This short spindle, 1,000 a year, passes the torque of a roller arm into a switch's cross shaft: the roller is pushed with 4 kN at 44 mm from the axis, which makes 176 N·m, and the spindle rocks by 22°. Counted back from the front bush's flange face, two 20 mm bushes lie at 0 to 11.5 and 29.5 to 41 mm, a coupling with a 20 mm bore starts at 41.2 mm and is driven by an 8 mm cross pin at 50.2 mm, and the cross shaft's end stands at 62 mm. In front of that face the arm, 8 mm thick, lies from 3 to 11 mm, has a 25 mm bore with two flats 22 mm apart, and is welded on; the roller's middle is at 17 mm, and a cam passes just in front of the arm.

Torsion and an overhung load meet at the front bush. The roller's 4 kN acts about 23 mm ahead of that bush's middle, which gives 91 N·m and 117 MPa of bending in a 20 mm shaft. The torque adds 113 MPa of shear, so the two combine to about 230 MPa. At the cross pin's hole the net section sees roughly 170 MPa of shear. That calls for 42CrMo4, preheated for the weld.

The spindle is turned to 19.96 mm for bushes and coupling, and runs 59 mm back, 3 mm short of the cross shaft. An 8 mm hole takes the pin.

In front, a 24.96 mm head, 8 mm long, makes a shoulder against the bush's flange. Its last 5 mm have flats 22 mm apart, which set the arm's angle. They are too short to carry the torque: 176 N·m would press them with about 1000 MPa. It ends 3 mm inside the arm's face, so the weld lies in that recess, clear of the cam. The weld carries the torque, so it must run all round: a 3 mm fillet then sees about 95 MPa of shear from it. The journal is ground after welding. No wheel can grind a sharp corner with the head, and a crack would start there. So a round undercut of 0.6 mm radius is turned there first, 0.2 mm deep into journal and head; unlike a plain radius, it needs no room in the bush's mouth. It leaves 19.56 mm, which sees 95 MPa of bending, 17.4 mm behind the roller's middle, and 120 MPa of shear: together still about 230 MPa.

CAD program (OpenSCAD, mm):

```openscad
// Crank spindle.

$fn = 96;

RUN = 0.04;  // what a journal is under its bush
END_PLAY = 0.2;
TANK_D = 465;
FRONT_Y = -TANK_D / 2;
BOSS_L = 22;
SHAFT_FRONT = -202;
PLATE_T = 8;
PILLAR_L = 136;
ARM_T = 8;
BACK_PLATE_Y = FRONT_Y - BOSS_L;
DECK_Y = BACK_PLATE_Y - PLATE_T;
BIG_BUSH = [20, 23, 11.5, 30];
BIG_LIP = (BIG_BUSH[1] - BIG_BUSH[0]) / 2;
SPINDLE_D = 25;
WELD_FLAT = 1.5;
REAR_ARM_Y = DECK_Y - BIG_LIP;
CAM_Y = -276;
PIN_COLLAR = 1;
ROLLER_ARM_Y = CAM_Y + PIN_COLLAR + ARM_T;
NECK_L = 30;
COUPLING_PIN = 9;
COUPLING_PIN_D = 8;
COUPLING_Y = BACK_PLATE_Y + NECK_L + BIG_LIP + END_PLAY;
UNDERCUT_R = 0.6;  // rounds the corner of journal and head, and lets the grinding wheel run out
UNDERCUT_H = 0.2;  // how deep it goes into each

// What a mill takes off a spindle to leave flats between start and end.
module flats(wide, high, start, end) {
    translate([0, 0, start])
        linear_extrude(end - start)
            difference() {
                square(80, center = true);
                square([wide, high], center = true);
            }
}

// A stepped spindle from [diameter, y at which it starts] and the y of its end; z counts forward from the plate face under the front bush's flange, 1.5 mm behind the flange face from which the brief counts.
module spindle(steps, end, c = 1) {
    n = len(steps) - 1;
    r = [for (s = steps) (s[0] - RUN) / 2];
    z = concat([for (s = steps) DECK_Y - s[1]], [DECK_Y - end]);
    shoulders = [for (i = [0 : 1 : n - 1], j = [i, i + 1]) [r[j], z[i + 1]]];
    rotate_extrude()
        polygon(concat(
            [[0, z[0]], [r[0] - c, z[0]], [r[0], z[0] + c]],
            shoulders,
            [[r[n], z[n + 1] - c], [r[n] - c, z[n + 1]], [0, z[n + 1]]]
        ));
}

COUPLED_BACK = SHAFT_FRONT - 3;

difference() {
    spindle([[BIG_BUSH[0], COUPLED_BACK], [SPINDLE_D, REAR_ARM_Y]], ROLLER_ARM_Y - ARM_T + 3);
    flats(60, SPINDLE_D - 2 * WELD_FLAT, DECK_Y - ROLLER_ARM_Y, PILLAR_L);
    translate([0, 0, DECK_Y - REAR_ARM_Y])
        rotate_extrude()
            translate([(BIG_BUSH[0] - RUN) / 2 + UNDERCUT_R - UNDERCUT_H, UNDERCUT_H - UNDERCUT_R])
                circle(r = UNDERCUT_R);
    translate([0, 0, DECK_Y - COUPLING_Y - COUPLING_PIN])
        rotate([0, 90, 0])
            cylinder(h = SPINDLE_D + 2, d = COUPLING_PIN_D, center = true);
}
```
